- A pair of these supports the shell of a grapple that has no cylinder of its own. A link pulls on each rib's low lever to close the shell.
- Measured from the shell's pivot axis, x outward and y up:
  - pivot boss, 70 mm outside, at (0, 0);
  - lever pin, 40 mm, at (10.5, −74.7);
  - M8 screw for the pin's locking flag, 36 mm from the pin, 40° above x;
  - cross tube, 65 mm outside, at (104, 26);
  - jig hole, 6.8 mm, at (190, 10);
  - curved skin, inner radius 320 mm about (2, −152), fixed to the rib's back, with stiffening bars that butt against the rib near the skin's top edge.
- Sideways room: links end 81.5 mm from the shell's middle; the frame's cheeks begin at 110, with a 6 mm flag between.
- Each link pulls inward with up to 82 kN, when this shell alone meets the work. The pull is greatest with the shell shut, and then points 29° below the −x direction.
- 400 a year, for wet and gritty sites.

An 82 kN pull on a short lever decides this rib. In 18 mm plate the pin presses with 82,000 / (40 × 18) = 114 MPa. The eye, 76 mm across a 40 mm bore, has 648 mm² beside the hole and sees 127 MPa. S355 carries both and welds well.

More thickness isn't free: 18 mm already leaves only 0.5 mm to the link and 4 mm between flag and cheek.

The pull tends to open the corner between lever and body. That corner is therefore a wide hollow of 45 mm radius, running into a larger one down to the skin. The hub's 50 mm radius leaves about 15 mm round the boss.

The rib is laser cut in one piece with its tube holes 0.4 mm oversize for welding, and the M8 is tapped. The lever's eye is bored after welding, in line with the other rib, so that one straight pin passes through both.

The model, in build123d:

```python
"""Link rib."""

from math import asin, atan2, cos, degrees, dist, radians, sin
from build123d import *

def polar(radius, angle, centre=(0, 0)):
    return centre[0] + radius * cos(radians(angle)), centre[1] + radius * sin(radians(angle))


def heading(a, b):
    return degrees(atan2(b[1] - a[1], b[0] - a[0]))


M8 = (8, 1.25)
JIG_HOLE = 6.8
RUN_PLAY, WELD_GAP = 0.05, 0.4
LOW_LEVER, LOW_ANGLE = 75.4, 278  # from the pivot's axis to the link's pin
LOW_EYE = polar(LOW_LEVER, LOW_ANGLE)
RIB_T = 18
BLADE_T = 12
BACK_CENTRE, BACK_R, BACK_END = (2, -152), 332, 51
SKIN_R = BACK_R - BLADE_T
RIB_R = SKIN_R - RUN_PLAY
TUBE_AT = (104, 26)
TUBE_D = 65
HUB_R, LUG_R = 50, 38
LINK_THROAT = (95, -68, -45)  # the hollow between the low lever and the rib's neck
RIB_JIG_HOLE = (190, 10)
RIB_TOE = -4  # where the ribs run out on the skin
BOSS_D = 70
LEVER_D = 40
LOW_FLAG_ARM, LOW_FLAG_ANGLE = 36, 40


def contour(*circles):
    """The face inside a belt that runs anticlockwise round circles (x, y, r). r < 0 is a hollow, r = 0 a corner."""
    runs = []
    for a, b in zip(circles, circles[1:] + circles[:1]):
        normal = heading(a, b) + degrees(asin(round((a[2] - b[2]) / dist(a[:2], b[:2]), 12))) - 90
        runs.append((polar(a[2], normal, a), polar(b[2], normal, b), normal))
    with BuildSketch() as sketch:
        with BuildLine():
            for circle, (_, arrives, before), (leaves, goes_to, after) in zip(circles, runs[-1:] + runs, runs):
                if circle[2]:
                    sweep_angle = (after - before) % 360 - (360 if circle[2] < 0 else 0)
                    ThreePointArc(arrives, polar(circle[2], before + sweep_angle / 2, circle), leaves)
                if dist(leaves, goes_to) > 1e-4:
                    Line(leaves, goes_to)
        make_face()
    return sketch.sketch


UP = (0, 0, 1)
lever = [(0, 0, HUB_R), (*LOW_EYE, LUG_R), LINK_THROAT]
eye = LOW_EYE
flag_arm = LOW_FLAG_ARM
flag_angle = LOW_FLAG_ANGLE

with BuildPart() as plate:
    extrude(contour((*polar(RIB_R - 10, RIB_TOE, BACK_CENTRE), 0), (*polar(RIB_R, RIB_TOE, BACK_CENTRE), 0), (*BACK_CENTRE, RIB_R),
                    (*polar(RIB_R, BACK_END, BACK_CENTRE), 0), *lever, (150, -170, -148)), RIB_T, dir=UP)
    Hole((BOSS_D + WELD_GAP) / 2)
    with Locations(TUBE_AT):
        Hole((TUBE_D + WELD_GAP) / 2)
    with Locations(RIB_JIG_HOLE):
        Hole(JIG_HOLE / 2)
    with Locations(eye):
        Hole(LEVER_D / 2)
    with Locations(polar(flag_arm, flag_angle, eye)):
        Hole(M8[0] / 2)

result = plate.part
```
